In a 12 kV pole fuse, current passes from a fixed top terminal to a carrier that is pushed in from below with the load off. This part makes that sliding connection. Distances are downward from the terminal's face.

- Terminal: 19.6 mm across, with an M8 socket on the axis.
- Carrier cap: a silvered 27 mm cylinder, smooth from 26 to 33 mm. Above it the radius shrinks by 2 mm over 12 mm, then runs to a blunt point that stops at 8.8 mm.
- All this sits in a 44 mm porcelain bore.
- It carries 100 A continuously in air at 40 °C, and 6.3 kA until a fault clears.
- The operating stick can push or pull 150 N. A second contact, lower down, takes 42 N of this at a friction of 0.15 and 56 N at 0.2.
- Production is 20,000 a year.

Eight separate spring fingers hang from a flat base, so each finds the cap by itself. Beryllium copper both conducts and springs. The part is blanked, formed on a multi-slide and silvered.

Each finger is 8 by 1.5 mm. Together they have 96 mm², or about 1 A/mm² at 100 A. They are bent 2.5 degrees further in than they sit, for an estimated 25 N each. At the root that gives 25 × 29 / 3 = 240 MPa. The model shows them as they sit on the cap, without this extra bend.

The fingers touch 30 mm below the terminal, on the smooth cylinder. Their tips flare by 35 degrees to let the cap in, and still clear the bore by 3 mm.

Withdrawal takes 8 × 25 × 0.2 = 40 N, or 96 N with the lower contact. Pushing the taper in takes 200 × tan(9.5° + 11.3°) = 76 N, or 132 N in all, which is 18 N less than the stick's 150 N. An extra bend of 3.5 degrees would give about 35 N a finger, and 280 × tan(9.5° + 11.3°) + 56 = 162 N to push the carrier in, which exceeds the stick's 150 N by 12 N. The push must still be tested, like welding at 6.3 kA with the lighter fingers.

The model, in CadQuery:

```python
"""Upper contact."""

from math import cos, hypot, radians, sin
import cadquery as cq

M8_CLEAR = 9
CONTACT_T, CONTACT_BEND_R, FINGERS, FINGER_W, FINGER_ROOT_R = 1.5, 3, 8, 8, 0.75
FINGER_REACH, FINGER_FLARE, FINGER_TIP = 30, 35, 5
CAP_D = 27
UPPER_CONTACT = dict(grip=CAP_D, lean=6, hole=M8_CLEAR)  # as the fingers sit on the cap; each is formed 2.5 degrees further in


def polar(centre, r, angle):
    """The point at a radius and an angle about a centre."""
    return centre[0] + r * cos(radians(angle)), centre[1] + r * sin(radians(angle))


def finger_steps(grip, lean):
    """The radius at which a finger begins, and the length of its slant between the two bends."""
    mid_r, a = CONTACT_BEND_R + CONTACT_T / 2, radians(lean)
    slant = (FINGER_REACH - CONTACT_T / 2 - mid_r * (1 + 2 * sin(a))) / cos(a)
    root = (grip + CONTACT_T) / 2 + slant * sin(a) - mid_r * (2 * cos(a) - 1)
    return root, slant


def bent_finger(root, slant, lean):
    """A finger along +x: down and inward, and out again from the knuckle as a lead-in."""
    inner, outer = CONTACT_BEND_R, CONTACT_BEND_R + CONTACT_T
    shoulder = (root, -outer)
    knuckle = polar(polar(shoulder, inner + outer, -lean), slant, -90 - lean)
    start, end = 180 - lean, 180 + FINGER_FLARE
    shoulder_mid, knuckle_mid = (90 - lean) / 2, (start + end) / 2
    return (
        cq.Workplane("XZ")
        .moveTo(root, 0)
        .threePointArc(polar(shoulder, outer, shoulder_mid), polar(shoulder, outer, -lean))
        .lineTo(*polar(knuckle, inner, start))
        .threePointArc(polar(knuckle, inner, knuckle_mid), polar(knuckle, inner, end))
        .lineTo(*polar(polar(knuckle, inner, end), FINGER_TIP, FINGER_FLARE - 90))
        .lineTo(*polar(polar(knuckle, outer, end), FINGER_TIP, FINGER_FLARE - 90))
        .lineTo(*polar(knuckle, outer, end))
        .threePointArc(polar(knuckle, outer, knuckle_mid), polar(knuckle, outer, start))
        .lineTo(*polar(shoulder, inner, -lean))
        .threePointArc(polar(shoulder, inner, shoulder_mid), (root, -CONTACT_T))
        .close()
        .extrude(FINGER_W / 2, both=True)
    )


def star(root, tip):
    """A contact's outline in the flat, out to the radius tip, as (x, y)."""
    base, w = root - 2 * FINGER_ROOT_R, FINGER_W / 2
    turns = [radians(360 * (k + 0.5) / FINGERS) for k in range(FINGERS)]
    return [(x * cos(a) - y * sin(a), x * sin(a) + y * cos(a))
            for a in turns for x, y in ((base, -w), (tip, -w), (tip, w), (base, w))]


def contact(grip, lean, hole):
    """A tulip of spring fingers that hang from a flat base; z = 0 is the base's top."""
    root, slant = finger_steps(grip, lean)
    tulip = (
        cq.Workplane("XY")
        .polyline(star(root, root))
        .close()
        .extrude(-CONTACT_T)
        .edges("|Z")
        .filter(lambda e: hypot(e.Center().x, e.Center().y) < root)
        .fillet(FINGER_ROOT_R)
        .faces(">Z")
        .workplane(origin=(0, 0, 0))
        .hole(hole)
    )
    finger = bent_finger(root, slant, lean)
    for k in range(FINGERS):
        tulip = tulip.union(finger.rotate((0, 0, 0), (0, 0, 1), 360 * (k + 0.5) / FINGERS))
    return tulip


result = contact(**UPPER_CONTACT)
```
